Three inductive switches on a robot's arms need something to see, and I'd like one piece for all of them. Each switch is 10 mm wide with 4 mm range. Datum: midway between two M5 threads, 24 mm apart.

Two pieces go flat on the back of a beam, as end-of-travel marks. The beam's top edge is 27 mm above the threads. The switch passes above that edge, its middle 40 mm above the threads, 1 mm clear of the beam's back plane. After it trips, the arm can run on 28 mm, and the switch must stay on.

The third sits on one arm, on 6 mm spacers, and warns when the other comes near. That arm's switch, which the piece passes with a 1 mm gap, is 26 mm from the threads at the closest, and should stay on until the arms have parted by about 25 mm.

No load but vibration. 1,500 a year.

A flat plate covers all three uses. It is 40 x 60 mm, with its two 5.5 mm holes 8 mm from one end, so that 52 mm stands out beyond them.

At the beam, the switch covers 35 to 45 mm above the threads. The plate ends 7 mm higher, so a little error in height does no harm. Its 40 mm width outlasts the 28 mm that an arm can run on.

Between the arms, 52 mm less the closest 26 mm leaves 26 mm of parting before the switch's middle loses the plate. That is the warning distance asked for.

Sheet of 2 mm is stiff enough over so short a reach. Galvanised steel gives an inductive switch a good target and needs no paint. The laser cuts outline, 3 mm corners and holes together, and the piece is finished without a bend.

CAD program (FreeCAD, mm):

```python
"""Kick dog. What the arms' switches see: it stands out along y from its two screws."""

import FreeCAD as App
import Part
from FreeCAD import Vector

BOTH = (-1, 1)
THREADS = {3: (0.5, 3.4, 5.5, 6.5, 2.5), 4: (0.7, 4.5, 7, 8, 3), 5: (0.8, 5.5, 8.5, 9.5, 4), 6: (1, 6.6, 10, 11, 5), 8: (1.25, 9, 13, 15, 6),
           10: (1.5, 11, 16, 18, 8), 12: (1.75, 13.5, 18, 20, 10), 20: (2.5, 22, 30, 33, 17)}
SHEET = 2
KICK_DOG = (40, 60)
KICK_DOG_PITCH = 24
KICK_DOG_RIM = 8


def holes(shape, points, d, depth):
    """Plain holes down from points on a face that looks up."""
    for p in points:
        shape = shape.cut(Part.makeCylinder(d / 2, depth, Vector(*p), Vector(0, 0, -1)))
    return shape


def cleared(shape, points, m, depth):
    return holes(shape, points, THREADS[m][1], depth)


wide, long = KICK_DOG
dog = Part.makeBox(wide, long, SHEET, Vector(-wide / 2, -KICK_DOG_RIM, 0))
corners = [e for e in dog.Edges if e.BoundBox.ZLength > SHEET / 2]
dog = dog.makeFillet(3, corners)
dog = cleared(dog, [(i * KICK_DOG_PITCH / 2, 0, SHEET) for i in BOTH], 5, SHEET)

result = dog
Part.show(result)
```
